Design the anchor for a caliper's fine feed: it clamps to the beam while a nut held in it moves the slider ahead. Datum: x = 0 at its middle, y = 0 at the beam's lower edge, z = 0 at mid-thickness.

- Beam: 18 mm wide, 4.97 mm thick, with a scale on the front starting 2.1 mm in from each edge.
- A hooked bronze leaf, 4.6 mm wide, lies on the upper edge and needs 1.6 mm there. Its hooks stand at x = ±11.65 inside and ±12.15 outside, rise to y = 22.3 and have 1 mm inside corners. An M4 lock screw presses its middle.
- Nut: 9.5 mm diameter, 10.92 mm long, axis at y = -7.2; end float 0.08 mm. Its M3 stud comes from the slider and has a 3.6 mm head behind the nut, which must run inside.
- A stop head on the beam's back, 5 mm across and 0.8 mm high at y = 9, must pass.

The clamp holds 40 N. Oiled, some coolant. 1,500 a year.

Toughened 42CrMo4 bar is hard enough for a clamp that slides under a light load, and it is milled to size without later hardening or grinding. Blackening and oil protect it.

The block is 25 x 34 x 10 mm, a C-section round the beam. Its channel is 5.05 mm thick, and the front lips are 1.5 mm wide, so they stay off the scale. The channel runs up both ends of the top rail in notches 1 mm deep, which keep the leaf's hooks inside the block's ends.

Below, an 11 mm slot leaves two lugs of 7 mm that trap the nut with 0.08 mm of float. They end at y = -10, so the nut stands 1.95 mm proud for the thumb. The front lug has a 3.5 mm hole for the stud; the rear one has 4 mm, so its head can enter and run there. A groove 6 mm wide and 1 mm deep in the back wall clears the stop head.

CAD program (CadQuery, mm):

```python
"""Carriage."""

import cadquery as cq

BEAM_W = 18
CHANNEL_T, PLAY = 5, 0.03  # the beam is ground to suit its slider
BEAM_T = CHANNEL_T - PLAY
RAIL = 6
BODY_T = 10
LEAF_ROOM = 1.6
TOP, BOTTOM = BEAM_W + RAIL, -10
CARRIAGE_ROOF = BEAM_W + LEAF_ROOM
CARRIAGE_L = 25
CARRIAGE_LIP = 1.5
CARRIAGE_CHANNEL_T = BEAM_T + 0.08  # milled, and looser than the slider's
NUT_SLOT, NUT_ROOF = 11, -2
FEED_Y = -7.2
STUD_HOLE, STUD_HEAD_HOLE = 3.5, 4
LOCK_D = 4
HOOK_R = 1
HOOK_NOTCH = 1
STOP_GROOVE_W, STOP_GROOVE_DEPTH = 6, 1

carriage = cq.Workplane("XY", origin=(0, (TOP + BOTTOM) / 2, 0)).box(
    CARRIAGE_L, TOP - BOTTOM, BODY_T
)

window = cq.Workplane("XY", origin=(0, BEAM_W / 2, 0)).box(
    CARRIAGE_L, BEAM_W - 2 * CARRIAGE_LIP, BODY_T / 2, centered=(True, True, False)
)
carriage = carriage.cut(window)

# channel; it runs up both ends of the top rail for the gib's hooks
rail = (
    cq.Workplane("XY", origin=(0, CARRIAGE_ROOF + RAIL, 0))
    .box(CARRIAGE_L - 2 * HOOK_NOTCH, 2 * RAIL, BODY_T)
    .edges("|Z")
    .fillet(HOOK_R)
)
channel = (
    cq.Workplane("XY", origin=(0, TOP / 2, 0))
    .box(CARRIAGE_L, TOP, CARRIAGE_CHANNEL_T)
    .cut(rail)
)
carriage = carriage.cut(channel)

nut_slot = cq.Workplane("XY", origin=(0, (NUT_ROOF + BOTTOM) / 2, 0)).box(
    NUT_SLOT, NUT_ROOF - BOTTOM, BODY_T
)
carriage = carriage.cut(nut_slot)

# groove for the stop screw's head
groove = (
    cq.Workplane("XY", origin=(0, BEAM_W / 2, -CARRIAGE_CHANNEL_T / 2))
    .rect(CARRIAGE_L, STOP_GROOVE_W)
    .extrude(-STOP_GROOVE_DEPTH)
)
carriage = carriage.cut(groove)

lock_hole = cq.Workplane("XZ", origin=(0, TOP, 0)).circle(LOCK_D / 2).extrude(RAIL)
carriage = carriage.cut(lock_hole)

for side, d in (-1, STUD_HOLE), (1, STUD_HEAD_HOLE):
    stud_hole = (
        cq.Workplane("YZ", origin=(side * CARRIAGE_L / 2, FEED_Y, 0))
        .circle(d / 2)
        .extrude(-side * CARRIAGE_L / 2)
    )
    carriage = carriage.cut(stud_hole)

result = carriage
```
